A pool cleaner's free wheels each run in a fork under the tray; one design must suit two locked places and two set by hand, 15 degrees each way in 5 degree clicks. With heights from the floor, the wheel is 46 mm across and 23 mm wide at its nave, on a snap-in axle at 23 mm, 8 mm thick with 7 mm neck, shoulders 15.4 mm off the steering axis. The tray's tower has a bore of 23.7 mm radius from 53 to 60 mm with 0.65 mm notches about 69 degrees from the axle, a stop ring at 56.8 mm, an 8.2 mm stem hole ending at 68 mm, and 4 mm pegs on a 13 mm radius, 3.2 mm apart where locked. An ST3.9 screw and 15 mm washer go on top. Set down full, a wheel takes 50 N, and 25 N sideways. Yearly: 200,000.

Stiff legs and a springy click in one piece point to moulded glass-filled nylon. Two legs, 5.2 mm thick at the root and 25 mm wide, hang from a 3 mm disc, 46 mm across. The disc turns just under the tower's ring, so a sideways 25 N at the floor, 1.3 N m at the disc, goes into the ring as well as the 8 mm stem.

The stem ends 0.3 mm above the tower, so the screw clamps its washer on the stem and the fork still turns. A 3 mm fin on the disc runs between the pegs: locked where they stand close, free for 15 degrees where they don't.

The click is an arm cut free of the disc, 1.8 mm thick and 16 mm long. Its nose fills a notch unbent, so the nylon takes no set, and leaving it bends the arm 0.65 mm, a strain of 1.5 x 1.8 x 0.65 / 16² = 0.7%.

CAD program (OpenSCAD, mm):

```openscad
// Fork.

$fn = 96;

WALL = 3;
DRAFT = 0.75;
PILOT = 3.1;  // thread-forming screw ST3.9
WHEEL_R = 23;
FORK_GAP = 23.2;
FORK_W = 33.6;
FORK_LEG = 25;
AXLE_D = 8;
AXLE_NECK_D = 7;
AXLE_SEAT_X = 15.3;
DISC_R = 23;
DISC_Z = 53.5;
STEM_D = 8;
TOWER_Z = 60;
STEM_TOP = 68;
TOWER_R = DISC_R + 0.7;
PEG_R = 13;
FIN_T = 3;
ARM_ROOT = -7.5;
ARM_Y = 19.4;
ARM_T = 1.8;
ARM_GAP = 1.2;
NOSE_ANGLE = 69;
NOTCH_DEPTH = 0.65;
FLANKS = [28, 50];
NOSE_R = TOWER_R + NOTCH_DEPTH;  // it fills its notch unbent, so the arm takes no set

half = FORK_LEG / 2;
inner = FORK_GAP / 2;
outer = FORK_W / 2;
top = DISC_Z + WALL;
eps = 0.01;

module rect(x0, x1, y0, y1) {
    translate([x0, y0]) square([x1 - x0, y1 - y0]);
}

// A block extruded from z0, where it has its full size, to z1.
module drafted(x0, x1, y0, y1, z0, z1, angle = DRAFT) {
    w = x1 - x0;
    d = y1 - y0;
    h = abs(z1 - z0);
    inset = 2 * h * tan(angle);
    translate([(x0 + x1) / 2, (y0 + y1) / 2, z0])
        mirror([0, 0, z1 < z0 ? 1 : 0])
            linear_extrude(height = h, scale = [(w - inset) / w, (d - inset) / d])
                square([w, d], center = true);
}

// A round boss, d across at z0 and smaller at z1.
module peg(z0, z1, d, angle = DRAFT) {
    translate([0, 0, z0])
        cylinder(h = z1 - z0, r1 = d / 2, r2 = d / 2 - (z1 - z0) * tan(angle));
}

// A hole down from its mouth, with a lead-in; it is d across half-way down.
module bore(mouth, end, d, lead = 0.4, draft = 0.55) {
    taper = (mouth - end) / 2 * tan(draft);
    rotate_extrude()
        polygon([
            [0, end],
            [d / 2 - taper, end],
            [d / 2 + taper, mouth - lead],
            [d / 2 + taper + lead, mouth],
            [d / 2 + taper + lead, mouth + eps],
            [0, mouth + eps]
        ]);
}

// The detent's nose, on the x axis. The flank that pushes toward the arm's root
// is the flatter one, so that it doesn't lock.
module tooth(tip, root) {
    flat = (tip - root) / tan(FLANKS[0]) + 0.05;
    steep = (tip - root) / tan(FLANKS[1]) + 0.05;
    polygon([
        [root - 2, -flat], [root, -flat], [tip, -0.05],
        [tip, 0.05], [root, steep], [root - 2, steep]
    ]);
}

// Counterbore and hole in a fork's leg: the axle's head lies at -x, its neck at +x.
module axle_seat(side) {
    hole = (side > 0 ? AXLE_NECK_D : AXLE_D) + 0.2;
    depth = outer + 1 - AXLE_SEAT_X;
    mirror([side < 0 ? 1 : 0, 0, 0]) {
        translate([AXLE_SEAT_X, 0, WHEEL_R]) rotate([0, 90, 0])
            cylinder(h = depth, r1 = 7 - depth * tan(3), r2 = 7);
        translate([inner - 1, 0, WHEEL_R]) rotate([0, 90, 0])
            cylinder(h = outer - inner + 1, d = hole);
    }
}

module leg() {
    intersection() {
        translate([inner - 1, 0, 0]) rotate([90, 0, 90])
            linear_extrude(height = outer - inner + 2) {
                polygon([
                    [-half, WHEEL_R], [half, WHEEL_R],
                    [half + 0.35, DISC_Z], [-half - 0.35, DISC_Z]
                ]);
                translate([0, WHEEL_R]) circle(r = half);
            }
        drafted(inner, outer, -20, 20, DISC_Z, 8, 0.6);
    }
    // Rib on the outside of the leg
    intersection() {
        rotate([90, 0, 0])
            linear_extrude(height = 4, center = true)
                polygon([
                    [outer - 1, DISC_Z], [outer + 2.5, DISC_Z],
                    [outer + 0.8, 33], [outer - 1, 31.5]
                ]);
        drafted(10, 25, -1.7, 1.7, DISC_Z, 30);
    }
}

module arm() {
    translate([0, 0, DISC_Z])
        linear_extrude(height = WALL)
            difference() {
                union() {
                    rect(ARM_ROOT - 1, NOSE_R * cos(NOSE_ANGLE), ARM_Y, ARM_Y + ARM_T);
                    rotate(NOSE_ANGLE) tooth(NOSE_R, NOSE_R - 1.2);
                }
                rect(ARM_ROOT, DISC_R, 0, ARM_Y);
            }
}

// About the middle of its disc, at its height above the floor.
module fork() {
    difference() {
        union() {
            difference() {
                union() {
                    leg();
                    mirror([1, 0, 0]) leg();
                }
                axle_seat(-1);
                axle_seat(1);
            }
            peg(DISC_Z, top, 2 * DISC_R, $fn = 192);
            peg(top, STEM_TOP + 0.3, STEM_D, 0.55);
            drafted(-FIN_T / 2, FIN_T / 2, PEG_R - 3.5, PEG_R + 3.5, top, TOWER_Z - 0.5);  // runs between the tray's pegs
        }
        bore(STEM_TOP + 0.3, top, PILOT);
        // The detent: an arm cut free of the disc, whose nose springs into a notch of the tower
        translate([0, 0, DISC_Z - eps])
            linear_extrude(height = WALL + 2 * eps)
                offset(r = 0.5) offset(delta = -0.5)
                    rect(ARM_ROOT, DISC_R, ARM_Y - ARM_GAP, DISC_R + 2);
    }
    arm();
}

fork();
```
